Each plate of an adjustable dumbbell hangs from one small hook, which a turning disc either lifts or passes. Ten go into every dumbbell: 600,000 a year.

Datum: plate axis, y up; z outward from the plate's recess floor.

- Seat: flat metal at z −2.5, with M3 threads at x ±11, y −27.
- Lifting lip: rises against the hook from below. Its flat top is 37.5 below the axis at rest and spans z 0.6 to 4.1; a 0.8 fillet then rises to the disc's web at z 4.9.
- A ring on the disc fills radii 29.5 to 32.7, down to z 0.6.
- The plate can drift 0.6 toward the disc.
- Where the disc has a gap, the hook must pass through 16.6 mm, with the disc up to 2° out.
- Load: 834 N upward from the lip in a hard set-down.
- Damp rooms.

A flat leg and one bent tab suit a progressive die, which 600,000 a year pays for. I use 2.5 mm S420MC, zinc plated against damp. That thickness brings the leg flush with the recess floor, clear of the disc's ring.

The tab reaches z 4.3, so it only just meets the web when the plate drifts 0.6 mm. A square lower edge would then ride up the lip's fillet by as much as 0.8 mm, which puts the load on the tab's very end, so that edge has a 0.8 mm chamfer. Short of the chamfer, the tab overlaps the lip by 2.9 mm, and its underside is 0.9 mm above the lip at rest. It is 10 mm wide, which leaves 3.3 mm on each side in the gap; 2° of error uses 1.3 mm. The leg is 34 mm wide to take both countersunk screws.

The weak spot is the bend. At worst the force acts at the chamfer's edge, 4.75 mm from the leg's middle, and 834 × 4.75 / 10.42 gives 380 MPa. The direct push adds 834 / 25 = 33 MPa, which makes 413 MPa. DC01 yields at 280 at most, and a tab that bends can drop its plate. S420MC yields at 420 MPa or more and takes the 1.3 mm bend. So tight a curve raises the stress on the bend's inside about 1.5 times, so the skin there can still yield and keep a small set after the hardest set-downs; how large needs testing. The tab folds only when its whole section yields. With a plastic modulus of 10 × 2.5² / 4 = 15.6 mm³, that takes about 420 × 15.6 / 4.75 = 1,380 N, well above the 834 N.

The part in FreeCAD (millimetres):

```python
"""Hook, of S420MC steel. Its leg lies flush in the plate's recess; the tab stands over the next disc's lip."""

import FreeCAD as App
import Part
from FreeCAD import Vector

HOOK_T, HOOK_BEND, HOOK_TAB = 2.5, 1.3, 10
HOOK_W, HOOK_TOP, HOOK_DROP, HOOK_CORNER = 34, 21, 36.6, 3
HOOK_KNEE = HOOK_DROP - HOOK_T - HOOK_BEND
HOOK_SCREWS = [(-11, -27), (11, -27)]
SCREW_HOLE = 3.4
HEAD_D = 6.72
LIP_H = 4.3
TAB_CHAMFER = 0.8  # clears the fillet at the lip's root


def edges_at(shape, y, z):
    """The edges of shape whose middle lies at (0, y, z)."""
    return [e for e in shape.Edges if (e.CenterOfMass - Vector(0, y, z)).Length < 1e-4]


leg = Part.makeBox(HOOK_W, HOOK_KNEE - HOOK_TOP, HOOK_T, Vector(-HOOK_W / 2, -HOOK_KNEE, -HOOK_T))
leg = leg.makeFillet(HOOK_CORNER, [e for e in leg.Edges if e.BoundBox.ZLength > HOOK_T / 2])

profile = [
    (-HOOK_T, 1 - HOOK_KNEE),
    (0, 1 - HOOK_KNEE),
    (0, HOOK_T - HOOK_DROP),
    (LIP_H, HOOK_T - HOOK_DROP),
    (LIP_H, -HOOK_DROP),
    (-HOOK_T, -HOOK_DROP),
]
points = [Vector(-HOOK_TAB / 2, y, z) for z, y in profile]
tab = Part.Face(Part.makePolygon(points + points[:1])).extrude(Vector(HOOK_TAB, 0, 0))
tab = tab.makeFillet(HOOK_BEND, edges_at(tab, HOOK_T - HOOK_DROP, 0))
tab = tab.makeFillet(HOOK_BEND + HOOK_T, edges_at(tab, -HOOK_DROP, -HOOK_T))
tab = tab.makeChamfer(TAB_CHAMFER, edges_at(tab, -HOOK_DROP, LIP_H))

result = leg.fuse(tab).removeSplitter()
for x, y in HOOK_SCREWS:
    result = result.cut(Part.makeCylinder(SCREW_HOLE / 2, HOOK_T, Vector(x, y, -HOOK_T)))
    # 90 degree countersink
    result = result.cut(Part.makeCone(0, HEAD_D / 2, HEAD_D / 2, Vector(x, y, -HEAD_D / 2)))

Part.show(result)
```
